A robot's welding torch plugs into an insulating holder. This part ties the two together, so that the torch can't work loose. It is screwed to the torch's metal and is therefore live.

Lengths count from the holder's back face, which touches the earthed robot:
- The holder has a flat along its side, 20 mm from the axis. It ends at 42 mm, where the torch seats with a 20 mm radius.
- The torch's metal shank, 20 mm across, fills the holder's socket from 16 to 42 mm.
- The torch's metal lug continues the flat to 70 mm and is 14 mm wide.
- M5 threads in the torch lie at 21 and 34 mm, reached through the holder, and at 62 mm in the lug.
- Live metal must stay at least 10 mm from the back face.
- A crash loads the joint with 8 N m before the mount gives way.
- 500 are needed a year.

Three screws in line on one flat face call for a plain strip. It is 14 mm wide, like the lug, and runs from 12 to 70 mm: 12 mm clear of the earthed face at one end, flush with the lug at the other.

Suppose a crash tipped the torch away from the strip, and the strip alone held it. The torch would tip about the far edge of its seat, 20 + 21.5 = 41.5 mm away, so the pull is 8/0.0415 = 193 N. Beside a 5.5 mm hole the section is (14 − 5.5) × 3 = 25.5 mm², which gives 7.6 MPa.

Tipped toward the strip, the torch would bend it over the near edge instead: 8000 N mm on 14 × 3²/6 = 21 mm³ is 381 MPa, and 5052-H32 yields at about 190 MPa. The strip can't hold that crash alone. The shank holds it, from any side: over its 26 mm in the socket it presses on the holder with at most 6 × 8000/(20 × 26²) = 3.6 MPa, which is little for phenolic laminate. The strip then only has to keep the torch from pulling out.

So 3 mm of 5052 aluminium is ample. It is light at the end of the arm and doesn't rust. Laser cutting makes the outline with its 3 mm corners, and the holes, in one pass.

The part in FreeCAD (millimetres):

```python
"""Torch strap."""

import FreeCAD as App
import Part
from FreeCAD import Vector

CLEARANCE = {3: 3.4, 4: 4.5, 5: 5.5, 6: 6.6, 8: 9, 10: 11, 16: 18}

STRAP_HALF = 7
STRAP_SPAN = (12, 70)
STRAP_SCREWS = (21, 34, 62)
STRAP_THICKNESS = 3

strap = Part.makeBox(2 * STRAP_HALF, STRAP_THICKNESS, STRAP_SPAN[1] - STRAP_SPAN[0], Vector(-STRAP_HALF, 0, STRAP_SPAN[0]))
corners = [e for e in strap.Edges if abs(e.CenterOfMass.y - STRAP_THICKNESS / 2) < 1e-4]
strap = strap.makeFillet(3, corners)

# torch screws
for z in STRAP_SCREWS:
    strap = strap.cut(Part.makeCylinder(CLEARANCE[5] / 2, STRAP_THICKNESS + 2, Vector(0, -1, z), Vector(0, 1, 0)))

result = strap
Part.show(result)
```
